- The upright of a drone's steerable nose wheel; it turns 30° each way.
- Datum: the underside of the lower bearing, with heights along the strut.
- Two 6003 bearings, 17 mm bore and 10 wide, sit at 0 to 10 and 100 to 110 mm. The lower one takes the upward push on its inner ring.
- A steering arm clamps on at 112 to 126 mm.
- A damper's collar, 18 mm high, is centred 41 mm below the datum. The fork's block grips the foot, from 214 to 244 mm below. Both are bored to suit the strut and must not turn or slide on it: the damper pushes its collar up with as much as 3.2 kN.
- A hard landing bends the strut with 175 N·m at the lower bearing, fore and aft. Steering twists it with 26 N·m.
- Stones, water, salt.
- Build rate: 12 a year.

The bearing's 17 mm bore limits the section exactly where bending peaks. With a 10 mm bore inside, 175 N·m / 425 mm³ gives 413 MPa. That is close to the yield of strong aluminium, so the strut is 42CrMo4 tube, bought quenched and tempered, then turned and blackened. Blackening alone soon rusts in salt water, so once collar and block are pinned on, the tube below the shoulder also gets epoxy primer and paint, and its bore wax. The shoulder's face is masked, since the bearing seats on it.

The bore removes a quarter of a 20 mm bar's weight but only a sixteenth of its stiffness. Below the bearings the tube keeps its full 20 mm, and the step to the 16.99 mm journal is the shoulder that pushes on the lower bearing. Its inner corner lies right where bending peaks, and left sharp it would be the place for a crack to start. So it is turned with a radius of 0.25 mm, held between 0.2 and 0.3 mm: any larger, and the bearing's ring won't seat. The whole strut is 371 mm long.

Collar and block are held by 5 mm cross pins in reamed holes. At 20 mm diameter, 26 N·m puts 1.3 kN on each end of a pin. The damper's 3.2 kN adds 1.6 kN at right angles to that on the collar's pin: 2.1 kN together, about 105 MPa, which a plain steel pin bears. The holes run sideways, so they lie where fore-and-aft bending stresses the tube least. A 5.1 mm cross hole takes the steering arm's bolt.

CAD program (CadQuery, mm):

```python
"""Nose strut. z runs up along it; z = 0 lies 24 mm below the underside of the lower bearing."""

import cadquery as cq

TIGHT = 0.02  # interference of the cross pins
STRUT_BEARING = (17, 35, 10, 22.8)
STRUT_D = 20
STRUT_BORE = 10
STRUT_FOOT = -220
STRUT_SHOULDER = 24
SHOULDER_RADIUS = 0.25  # in its inner corner; the bearing's ring clears 0.3
STRUT_TOP = 151
COLLAR_Z = -17
BLOCK_PIN_Z = -205
TILLER_Z = 136
TILLER = 14
TILLER_BOLT = 5.1


def crosswise(heights, d):
    """Cutters for holes across the strut's plane, right through it."""
    return (
        cq.Workplane("XZ")
        .pushPoints([(0, z) for z in heights])
        .circle(d / 2)
        .extrude(STRUT_D / 2 + 1, both=True)
    )


# Painted below the shoulder once collar and block are pinned on, and waxed inside
JOURNAL = STRUT_BEARING[0] - 0.01
STRUT = [(STRUT_BORE / 2, STRUT_FOOT), (STRUT_D / 2, STRUT_FOOT), (STRUT_D / 2, STRUT_SHOULDER), (JOURNAL / 2, STRUT_SHOULDER),
         (JOURNAL / 2, STRUT_TOP - 0.5), (JOURNAL / 2 - 0.5, STRUT_TOP), (STRUT_BORE / 2, STRUT_TOP)]
STRUT_PINS, TILLER_BOLT_Z = (BLOCK_PIN_Z, COLLAR_Z), TILLER_Z + TILLER / 2

result = (
    cq.Workplane("XZ")
    .polyline(STRUT)
    .close()
    .revolve(360, (0, 0, 0), (0, 1, 0))
    .edges("%CIRCLE")
    .edges(
        cq.selectors.BoxSelector(
            (-STRUT_D / 2 + 1, -STRUT_D / 2 + 1, STRUT_SHOULDER - 0.1),
            (STRUT_D / 2 - 1, STRUT_D / 2 - 1, STRUT_SHOULDER + 0.1),
            boundingbox=True,
        )
    )
    .fillet(SHOULDER_RADIUS)
    .cut(crosswise(STRUT_PINS, 5 - TIGHT))
    .cut(crosswise([TILLER_BOLT_Z], TILLER_BOLT))
)
```
